There is an opening 720 mm long and 300 wide in the deck of our dispensing machine, with the table's drive below it. I'd like it closed as far as the table's legs allow.

Use the opening's front edge, its centreline and the deck's top as datum. The two legs are 12 mm thick, stand 140 mm to each side, and sweep from 43 to 697 mm. The table's underside passes 8 mm above the deck. The drive reaches up to 53 mm below it. Seats with M5 threads wait at 15 and 705 mm, 110 mm to each side, 2 mm below the deck's top. People will lean a hand on it when wiping up resin, say 100 N, and it has to come off for service. 120 a year.

Only the ends can be supported, since the legs run along both sides. The cover is therefore a plate that spans 690 mm on its own stiffness.

I cut it flat from 4 mm S235. Under 100 N at the middle it bends 2.4 mm, and under its own weight 0.8 mm, well clear of the drive. At 2 mm thick the same hand would push it down by 19 mm. Folded edges would stiffen thinner sheet, but a flat plate has no corners to trap resin.

It is 260 mm wide, which leaves 4 mm to each leg, and 718 long, 1 mm short at each end. Its top lies 2 mm above the deck; low button heads add 2.75, so the table still passes with about 3 mm. The four holes are 6.6 mm for M5, so the cover can be centred between the legs before it is tightened.

CAD program (CadQuery, mm):

```python
"""Deck cover. The opening's front edge is at x = 70; z = 0 is the cover's underside, 2 mm below the deck's top."""

import cadquery as cq

HEAVY = 4
SEAM = 1  # gap at each end of the cover
INSET = 15  # panel screw to the edge of its opening
DECK_OPENING, DECK_COVER_HALF, DECK_SCREW_Y = (70, 790), 130, 110


def both(half):
    return (-half, half)


def shrunk(span, by):
    return (span[0] + by, span[1] - by)


DECK_SCREWS = [(x, y) for x in shrunk(DECK_OPENING, INSET) for y in both(DECK_SCREW_Y)]

x0, x1 = shrunk(DECK_OPENING, SEAM)

cover = (
    cq.Workplane("XY")
    .center((x0 + x1) / 2, 0)
    .rect(x1 - x0, 2 * DECK_COVER_HALF)
    .extrude(HEAVY)
    .cut(cq.Workplane("XY").pushPoints(DECK_SCREWS).circle(6.6 / 2).extrude(HEAVY))
)

result = cover
```
